A robot's cables and air hoses rise through a hollow motor and gear. This part keeps them off the spinning shaft. Heights are from the encoder's rear face, upward.

- Encoder, fixed: a 33 mm hole through a 2 mm wall, from 0 to 2. The part is located here.
- Keeper plate under the encoder: 3 mm thick, with a 29.6 mm hole and, facing the encoder, a recess 37.6 mm across and 1.6 deep.
- Motor shaft: bore 31 mm, from 3 to 70, turning at up to 4800 rpm.
- Gear: bore 36 mm, up to 135.
- Output plate: bore 29.2 mm, from 136.4 to 142.4, turning ±170° round the part.
- The bundle is about 13 mm thick, lies loose and twists; it must meet no metal edge at either end.
- It goes in from below. Dry, greasy air.
- 300 a year.

The shaft's 31 mm bore sets the outside. At 29 mm the tube runs 1 mm clear all round, and has 0.1 mm a side in the output plate, which steadies its far end. A 2 mm wall leaves a 25 mm bore, ample for a loose 13 mm bundle.

I choose acetal: it slides well on the turning plate, doesn't chafe insulation and needs no grease. At 300 a year it is turned from thick-walled tube, with the far end on a centre; a mould with a core this long wouldn't pay.

Near the bottom a 37 mm flange, 1.5 thick, lies in the keeper's recess with 0.1 mm of end play. Above it a 32.9 mm spigot, 1.8 long, centres the tube in the encoder. The tube stands 2 mm out of the output plate and 1 mm out of the keeper, so the cables bend over plastic. Both ends are chamfered 0.5 mm, inside and out. Overall it is 148.4 mm long.

CAD program (build123d, mm):

```python
"""Swing cable tube. The encoder's rear face is at z = -109.4, and z points up."""

import math
from types import SimpleNamespace as Sizes
from build123d import *

def bolts(m, count, pcd, start=0):
    """A bolt circle: thread or pin size, count, diameter and first angle."""
    turns = [math.radians(start + 360 * k / count) for k in range(count)]
    return Sizes(m=m, count=count, pcd=pcd, start=start, at=[(pcd / 2 * math.cos(t), pcd / 2 * math.sin(t)) for t in turns])


UNIT1 = Sizes(name="strain wave reducer, hollow unit 32, 80 to 1, 118 N m, bore 36", ratio=80, grams=(3060, 900, 400), od=147, flange=11, body=115, depth=32.5, out_z=25, out_d=97,
              race=2, shaft=44, bore=36, in_d=54, in_z=-39.5, screw=25, tapped=8, fixing=bolts(5, 12, 132, 15), output=bolts(5, 12, 72), input=bolts(4, 6, 45))
UNIT4 = Sizes(name="strain wave reducer, hollow unit 17, 80 to 1, 22 N m, bore 19", ratio=80, grams=(680, 200, 120), od=84, flange=7, body=64, depth=28.5, out_z=20, out_d=54,
              race=2, shaft=24, bore=19, in_d=32, in_z=-35.5, screw=16, tapped=5, fixing=bolts(3, 12, 74), output=bolts(3, 12, 40), input=bolts(3, 6, 25.5))
UNIT6 = Sizes(name="strain wave reducer, flat unit 17, 50 to 1, 11 N m", ratio=50, grams=(120, 170, 60), od=68, flange=8, body=51, depth=5.5, out_z=11.5, out_d=54,
              race=2, shaft=21, bore=0, in_d=21, in_z=-8.5, screw=16, tapped=6, fixing=bolts(3, 8, 61, 22.5), output=bolts(3, 6, 47.5), input=bolts(3, 3, 15))
SEAT1 = 190
SEAT4 = 156
WAVE_WASHERS = {od: Sizes(od=od - 0.4, bore=bore, t=t, high=high, free=free, newtons=newtons) for od, bore, t, high, free, newtons in
                [(14, 11, 0.2, 0.8, 1.2, 15), (19, 15.3, 0.25, 1, 1.9, 25), (22, 17.8, 0.3, 1.2, 2.1, 30), (32, 26.4, 0.4, 1.6, 3, 50), (47, 39.2, 0.6, 2.2, 3.9, 90)]}
RING_ENCODER = 10
ENCODER_FIXING = bolts(2, 2, 24)
BRAKE_SPIGOT = 1.2
STATOR_100 = Sizes(name="frameless servo motor 100 x 15, bore 62, 2.4 N m, 6000 rpm at most, 200 V 750 W", od=100, stack=15, turn=5.5, gap=76, bore=62, grams=(470, 190))
STATOR_60L = Sizes(name="frameless servo motor 60 x 52, bore 25, 2.4 N m, 6000 rpm at most, 200 V 750 W", od=60, stack=52, turn=4.5, gap=37, bore=25, grams=(650, 212))
STATOR_60 = Sizes(name="frameless servo motor 60 x 10, bore 33, 0.5 N m up to 7500 rpm, 200 V 390 W", od=60, stack=10, turn=4.5, gap=43, bore=33, grams=(138, 54))
STATOR_50 = Sizes(name="frameless servo motor 50 x 10, bore 26, 0.32 N m up to 7500 rpm, 200 V 250 W", od=50, stack=10, turn=3, gap=35, bore=26, grams=(92, 38))
BRAKE_90 = Sizes(name="spring-applied hollow brake 3 N m, 24 V 12 W, 90 x 22", od=90, length=22, shaft=35, fixing=bolts(4, 3, 80, 270), sunk=4.5, stalk=0, screw=25, grams=(640, 50),
                 reader=bolts(3, 2, 60, 45), reader_screw=20, cavity=46)
BRAKE_62 = Sizes(name="spring-applied servo holding brake 3.2 N m, 24 V 11 W, 62 x 30", od=62, length=30, shaft=10, fixing=bolts(3, 3, 50, 90), sunk=4.5, stalk=0, screw=30, grams=(520, 28),
                 reader=ENCODER_FIXING, reader_screw=12, cavity=19)
BRAKE_48 = Sizes(name="spring-applied hollow brake 0.6 N m, 24 V 6 W, 48 x 16", od=48, length=16, shaft=20, fixing=bolts(3, 3, 41, 270), sunk=3.5, stalk=13, screw=20, grams=(130, 12),
                 reader=bolts(2, 2, 39, 45), reader_screw=16, cavity=31)
BRAKE_32 = Sizes(name="spring-applied brake 0.32 N m, 24 V 5 W, 32 x 18", od=32, length=18, shaft=8, fixing=bolts(2, 3, 26.5, 90), sunk=2.3, stalk=0, screw=20, grams=(80, 6),
                 reader=ENCODER_FIXING, reader_screw=12, cavity=19)
MOTOR1 = Sizes(core=STATOR_100, brake=BRAKE_90, unit=UNIT1, top=-44, hub=-60, sunk=0, screw=25, floor=-67, tail=(35, 47, 7), shoulder=37, tube=(29, 25), bore=31, collar=121, flange=4)
MOTOR4 = Sizes(core=STATOR_60, brake=BRAKE_48, unit=UNIT4, top=-39, hub=-55, sunk=3.5, screw=20, floor=-56, tail=(20, 32, 7), shoulder=23, tube=(16, 13.5), bore=17, collar=68, flange=3)
MOTOR6 = Sizes(core=STATOR_50, brake=BRAKE_32, unit=UNIT6, top=-9.5, hub=-16.5, sunk=0, screw=12, floor=-23.5, tail=(8, 14, 4), shoulder=9.4, bore=0, collar=55, flange=2.5)
ARM_MOTOR = Sizes(core=STATOR_60L, brake=BRAKE_62, top=-14, floor=-73, tail=(10, 22, 6), front=(12, 28, 8), bore=0, collar=72, waist=67, shield=5, boss=34, tip=39.5, flat=22.5, key=4, screw=16,
                  fixing=bolts(3, 4, 66, 20), plate=(76, 72, 5), apron=4, slots=(32, 27), m=4, slot_screw=14)
BEND_MOTOR = Sizes(core=STATOR_50, brake=BRAKE_32, top=-11, floor=-25, tail=(8, 14, 4), front=(8, 19, 6), bore=0, collar=62, waist=55, shield=4, boss=24, tip=23, flat=5, key=0, screw=12,
                   fixing=bolts(3, 4, 56), plate=(64, 64, 2), apron=0, slots=(26.5, 26.5), m=3, slot_screw=8)
for m in (MOTOR1, MOTOR4, MOTOR6, ARM_MOTOR, BEND_MOTOR):
    m.bottom, m.tail_z, m.lead_r = m.top - m.core.stack, m.floor - m.tail[2], m.core.od / 2 - 4
    m.back = m.tail_z - WAVE_WASHERS[m.tail[1]].high - BRAKE_SPIGOT
    m.brake_back = m.back - m.brake.length
TUBE_OVER = 2
TUBE_FLANGE = 1.5
KEEPER_T = 3
FLOOR_TOP = 223
BULKHEAD = SEAT4 + UNIT4.out_z
ROLL_BOSS_X = BULKHEAD + 12
LEAD_IN = 0.5


def profile(points, plane=Plane.XZ):
    """A closed polygon on the plane, for revolving or extruding."""
    return plane * Face(Wire.make_polygon(points))


def turned(z0, outside, inside=(), edge=0.4):
    """The half section of a round piece that starts at z0; each step is (diameter, the z at which it ends). Outer corners are chamfered."""
    def stairs(steps):
        return [p for (d, z), before in zip(steps, [z0] + [z for _, z in steps]) for p in (Vector(d / 2, before), Vector(d / 2, z))]
    points, out = stairs(outside) + stairs(inside or [(0, outside[-1][1])])[::-1], []
    for k, p in enumerate(points):
        a, b = points[k - 1] - p, points[(k + 1) % len(points)] - p
        size = min(edge, 0.4 * a.length, 0.4 * b.length)
        out += [p + a.normalized() * size, p + b.normalized() * size] if p.X and size > 0.15 and a.cross(b).Z < 0 else [p]
    return profile(out)


m = MOTOR1

(od, inner), back = m.tube, m.brake_back - RING_ENCODER
top = (FLOOR_TOP - SEAT1 if m is MOTOR1 else ROLL_BOSS_X - SEAT4) + TUBE_OVER
with BuildPart() as tube:
    revolve(turned(back - KEEPER_T - 1, [(od, back - TUBE_FLANGE), (m.bore + 6, back), (m.bore + 1.9, back + 1.8), (od, top)], [(inner, top)], LEAD_IN), Axis.Z)

result = tube.part
```
